A protractor on a welding table swings about a vertical bolt and holds work upright at any angle. This part is its standing face.

Heights are from the table top, widths from the pivot's centre line. The part stands on a base 15 mm thick and 250 mm wide. Its front face is flush with the base's straight front edge, 50 mm in front of the pivot. The pivot bolt's 40 mm collar turns behind it, up to 65 mm high, so stay at least 25 mm in front of the pivot axis.

Accessories 15 mm thick are bolted to the front. They need 28 mm fixing points on the centre line and 50 mm to each side, from 50 to 200 mm high in 50 mm steps, and on the centre line at any height between. The bolts grip 29.1 to 31 mm, have a 28 mm shank 45 mm long, carry a rubber ring 28.7 mm across, and spread balls behind the plate.

It takes hand pushes of about 100 N and some spatter. 200 a year.

The plate is 15 mm thick, so with a 15 mm accessory the bolts grip 30 mm. Its back is then 35 mm in front of the pivot axis, 15 mm clear of the collar. The bolts use up that gap: they stand 45 - 30 = 15 mm out behind, so on the centre line, below a height of 65 + 14 = 79 mm, they touch the collar. No form of this plate cures that: whatever its thickness, the bolts end 30 mm behind its front face, and 50 - 30 = 20 mm is just the collar's radius. The lead engineer must therefore choose before the base is cut. The better way is to move the base's front edge, and this plate with it, 5 mm forward, to 55 mm in front of the pivot, which leaves the bolts 5 mm. It departs from the brief's 50 mm, and the base's designer would have to draw it. Keeping the 50 mm gives up the centre line below 79 mm whenever the pivot bolt is in. This plate's shape, and so the model below, is the same either way.

It is 150 mm wide and reaches 225 mm above the table. Eight bores stand in two columns at ±50 mm, at heights of 50, 100, 150 and 200 mm. Between them a vertical slot, 150 mm between end centres, gives any height. That leaves 22 mm of metal between slot and bores and 11 mm at the sides and top.

At the lowest row only 66 mm of width remains. A push of 100 N at the top edge gives 100 x 175 / (66 x 15² / 6) = 7 N/mm², so the openings cost no useful strength.

Front chamfers of 1 mm lead the rings in, and 2 mm chamfers behind seat the balls. The S355 plate is laser cut with stock and welded to the base. Milling follows stress relief, so the face ends up square.

CAD program (build123d, mm):

```python
"""Protractor upright, drawn lying on its back: x from the pivot's centre line, y the height above the table, front face at z = 15."""

from build123d import *

BORE, PITCH, PLATE, SINK = 28, 100, 15, 1
BALL_SEAT = 2  # the chamfer behind each bore and slot, on which a bolt's balls bear
STEP, MARGIN = PITCH / 2, PITCH / 4
UPRIGHT_W, UPRIGHT_H, UPRIGHT_R = 150, 225, 10


def slot(start, end):
    """Cuts a slot for the bolts into the open sketch."""
    return SlotCenterPoint((Vector(start) + Vector(end)) / 2, end, BORE, mode=Mode.SUBTRACT)


def sink(plate):
    """Chamfers the bores and slots of the open plate: a lead-in for the bolts' rings, and behind it the seat for their balls."""
    for side, size in (-1, SINK), (0, BALL_SEAT):
        chamfer(plate.faces().sort_by(Axis.Z)[side].inner_wires().edges(), size)


middle = (STEP + UPRIGHT_H - MARGIN) / 2
with BuildPart() as p:
    with BuildSketch() as s:
        with Locations((0, PLATE)):
            Rectangle(UPRIGHT_W, UPRIGHT_H - PLATE, align=(Align.CENTER, Align.MIN))
        fillet(s.vertices().group_by(Axis.Y)[-1], UPRIGHT_R)
        slot((0, STEP), (0, UPRIGHT_H - MARGIN))
        with Locations((0, middle)), GridLocations(PITCH, STEP, 2, 4):
            Circle(BORE / 2, mode=Mode.SUBTRACT)
    extrude(amount=PLATE)
    sink(p)

result = p.part
```
